- Joins two discs into the wheel that turns a track round at the vehicle's front.
- Discs: 53 mm across, 2 mm thick, with a 9.5 mm centre hole and three 3.4 mm holes on a 21 mm circle. Their inner faces are 30 mm apart.
- They are held by M3 × 6 button screws.
- Bearings: two 624 (4 × 13 × 5 mm), outer faces flush with the discs' inner faces. A 20 mm spacer, 6.8 mm across, lies between them.
- Track horns pass between the discs and reach in to a radius of 23 mm.
- Pull from the track: up to 170 N, square to the axle.
- Ten hubs a year, for dusty floors.

The hub has to hold two discs parallel and two bearings in line. Turning from 6061 bar does this; the screw holes follow on a mill.

It is 30 mm long with a 28 mm flange at each end. That is wide enough for the 21 mm screw circle and stays 9 mm inside the horns' tips. Each flange is 9 mm thick. The M3 threads are 7 mm deep and their drill stops at 8 mm, so the holes stay blind.

The bearing seats are open at the ends and 5 mm deep. The discs' centre holes are smaller than the bearings, so the discs keep them in, and no retaining rings are needed.

Between the flanges the hub narrows to 14 mm over a length of 12 mm. With the 9 mm bore this leaves a 2.5 mm wall and saves about 15 g.

The model, in CadQuery:

```python
"""Idler hub."""

import cadquery as cq

PITCH = {2: 0.4, 2.5: 0.45, 3: 0.5, 4: 0.7, 5: 0.8}
BEARING_PRESS = 0.012
LEAD_IN = 0.3
IDLER_HUB = 28
IDLER_WIDE = 30
IDLER_SCREWS = 10.5
IDLER_WAIST_D, IDLER_WAIST_WIDE = 14, 12
WHEEL_BEARING = (4, 13, 5)  # 624

half, seat = IDLER_WIDE / 2, WHEEL_BEARING[1] - BEARING_PRESS
end = [
    (IDLER_WAIST_D / 2, IDLER_WAIST_WIDE / 2),
    (IDLER_HUB / 2, IDLER_WAIST_WIDE / 2),
    (IDLER_HUB / 2, half),
    (seat / 2, half),
    (seat / 2, half - WHEEL_BEARING[2]),
    (9 / 2, half - WHEEL_BEARING[2]),
]
hub = (
    cq.Workplane("XZ")
    .polyline(end + [(r, -z) for r, z in reversed(end)])
    .close()
    .revolve(360, (0, 0, 0), (0, 1, 0))
)
hub = hub.edges("%CIRCLE").edges(cq.selectors.RadiusNthSelector(-1)).chamfer(LEAD_IN)
hub = hub.faces(">Z or <Z").edges(cq.selectors.RadiusNthSelector(0)).chamfer(LEAD_IN)


def tapped(d, depth):
    spots = cq.Workplane("XY", origin=(0, 0, half)).polarArray(IDLER_SCREWS, 0, 360, 3)
    thread = spots.circle(d / 2).extrude(-depth)
    drill = (
        cq.Workplane("XY", origin=(0, 0, half))
        .polarArray(IDLER_SCREWS, 0, 360, 3)
        .circle((d - PITCH[d]) / 2)
        .extrude(-(depth + 2 * PITCH[d]))
    )
    return thread.union(drill)


screws = tapped(3, 7)
result = hub.cut(screws).cut(screws.mirror("XY"))
```
